Loose shelves in a cabinet lie on a support at each end and are slid in and out by hand. A shelf carries 20 kg, so one support takes 100 N; the shelf has 2 mm of side play in its bay and must still bear on at least 6 mm when pushed to one side. Behind the carcass front, the room runs from 37 to 431 mm, and levels are 92 mm apart. The upright has 2.1 mm pilots for 3 mm countersunk screws, 25 mm long, at 72 and 388 mm, or at 92 and 408 mm where the support faces left, because those on a 19 mm divider sit back to back. Each cabinet has 32 of them, which makes 6,400 a year.

At 6,400 a year there should be one piece for every position. The screw holes sit 22 mm from one end and 42 mm from the other, so turning the strip end for end moves them by the 20 mm that separates the two pilot patterns.

It is cherry, a hardwood that stands sliding wear, planed to 14 × 10 mm and sawn to 380 with the grain lengthwise. Standing out 10 mm with edges rounded by 1 mm, it still gives 7 mm of flat when the shelf has moved 2 mm away.

With the load at the very edge of the flat, 9 mm out, each screw is pulled by 100 × 9 / 6 / 2 = 75 N. The holes are countersunk so that no head catches the shelf or its contents. A 25 mm screw leaves 15 mm in the upright. The ends are rounded.

The part in OpenSCAD (millimetres):

```openscad
// Runner. x = 0 is its middle, 240 mm behind the carcass front; the face that looks into the bay lies on z = 0.

$fn = 96;

EASE = 1;  // broken edges
DEPTH = 440;
BACK_T = 9;
INNER_D = DEPTH - BACK_T;
SCREW_D = 3;
CLEAR = 3.2;
RUNNER_H = 14;
RUNNER_OUT = 10;
RUNNER_Y = 50;
RUNNER_L = INNER_D - RUNNER_Y - 1;
RUNNER_HOLES = [22 - RUNNER_L / 2, RUNNER_L / 2 - 42];  // runners that face left lie end for end, so the screws in the divider pass each other

eps = 0.01;

// round ends
module ends() {
    translate([0, 0, -RUNNER_OUT - eps])
        linear_extrude(RUNNER_OUT + 2 * eps)
            hull()
                for (side = [-1, 1])
                    translate([side * (RUNNER_L - RUNNER_H) / 2, 0])
                        circle(d = RUNNER_H);
}

module bar() {
    translate([0, 0, -RUNNER_OUT / 2])
        rotate([90, 0, 90])
            linear_extrude(RUNNER_L + 2 * eps, center = true)
                offset(r = EASE)
                    square([RUNNER_H - 2 * EASE, RUNNER_OUT - 2 * EASE], center = true);
}

// 90 degree countersink, open at z = 0
module screw_hole() {
    translate([0, 0, -RUNNER_OUT - eps])
        cylinder(d = CLEAR, h = RUNNER_OUT + 2 * eps);
    translate([0, 0, -SCREW_D])
        cylinder(r1 = 0, r2 = SCREW_D + eps, h = SCREW_D + eps);
}

difference() {
    intersection() {
        bar();
        ends();
    }
    for (x = RUNNER_HOLES)
        translate([x, 0, 0])
            screw_hole();
}
```
